- Ties the two uprights of a printer's mast, and elsewhere its two rear braces, into a stiff frame.
- The uprights are 30 x 60 mm slotted aluminium profile with 8 mm slots. Their inner faces are parallel, 280 mm apart.
- The outer slots, 30 mm apart across the upright, must stay usable.
- Panels, a shelf, switches and a belt idler are fixed to these members at places that may change, so fixing points should be free along the length.
- Worst load, on the top member: 1,080 N downward near mid-span from the lift belt, acting 40 mm ahead of the member's middle.
- Indoors, in view.
- Quantity: 1,500 a year, five in each machine.

Free fixing points call for slots, so the member is cut from the same 30 x 60 profile as the uprights. One bar size then serves the whole frame. Each piece is sawn to 280 mm, tapped and anodised.

It stands with its 60 mm side upright. The belt load gives 1,080 N x 280 / 4 = 76 N m. With a section modulus of roughly 7,500 mm³, that is about 10 MPa.

The load also twists the member: 1,080 N x 40 mm = 43 N m, half at each end. One central screw would resist that by friction alone. The profile has two cores 30 mm apart, so both are tapped M8, 24 mm deep. Each screw then sees about 720 N sideways and 270 N downward, which its clamping can hold. The screws pass through the uprights with their heads sunk in the outer slots.

The ends are cut square, since they set the frame's angle.

CAD program (CadQuery, mm):

```python
"""Cross member."""

import cadquery as cq

PROFILE_W, PROFILE_D, SLOT_W, SLOT_LIP, SLOT_ROOM, SLOT_DEPTH, CORE_D = 30, 60, 8.2, 2.2, 16.5, 9, 6.8
SLOT_1 = PROFILE_W / 2
COLUMN_X = 155
CORE_TAP = 24
MAST_IN = COLUMN_X - PROFILE_W / 2
BOTH = (-1, 1)
CROSS_CORES = [(0, k * SLOT_1) for k in BOTH]


def make_profile():
    """Slot 8 profile, 30 x 60, about its middle."""
    wide, side = SLOT_ROOM / 2, SLOT_LIP + 3
    half = [(SLOT_W / 2, 1), (SLOT_W / 2, -SLOT_LIP), (wide, -SLOT_LIP), (wide, -side), (wide - SLOT_DEPTH + side, -SLOT_DEPTH)]
    slot = (
        cq.Workplane("YZ")
        .polyline(half + [(-u, v) for u, v in half[::-1]])
        .close()
        .extrude(MAST_IN, both=True)
    )
    void = [(13, 4.7), (8.8, 4.7), (4.5, 9)]
    void += [(-u, v) for u, v in void[::-1]]
    hollows = (
        cq.Workplane("YZ")
        .polyline(void + [(-u, -v) for u, v in void])
        .close()
        .pushPoints(CROSS_CORES)
        .circle(CORE_D / 2)
        .rarray(PROFILE_W - 6.8, PROFILE_D - 6.8, 2, 2)
        .circle(1.9)
        .extrude(MAST_IN, both=True)
    )

    profile = (
        cq.Workplane("YZ")
        .rect(PROFILE_W, PROFILE_D)
        .extrude(MAST_IN, both=True)
        .edges("|X")
        .fillet(2)
        .cut(hollows)
    )
    mouths = [(0, s * PROFILE_D / 2, 90 - 90 * s) for s in BOTH]
    mouths += [(s * PROFILE_W / 2, k * SLOT_1, -90 * s) for s in BOTH for k in BOTH]
    for y, z, angle in mouths:
        profile = profile.cut(slot.rotate((0, 0, 0), (1, 0, 0), angle).translate((0, y, z)))
    return profile


def make_cross_member():
    member = make_profile()
    for s in BOTH:
        taps = (
            cq.Workplane("YZ", origin=(s * MAST_IN, 0, 0))
            .pushPoints(CROSS_CORES)
            .circle(8 / 2)
            .extrude(-s * CORE_TAP)
        )
        member = member.cut(taps)
    return member


result = make_cross_member()
```
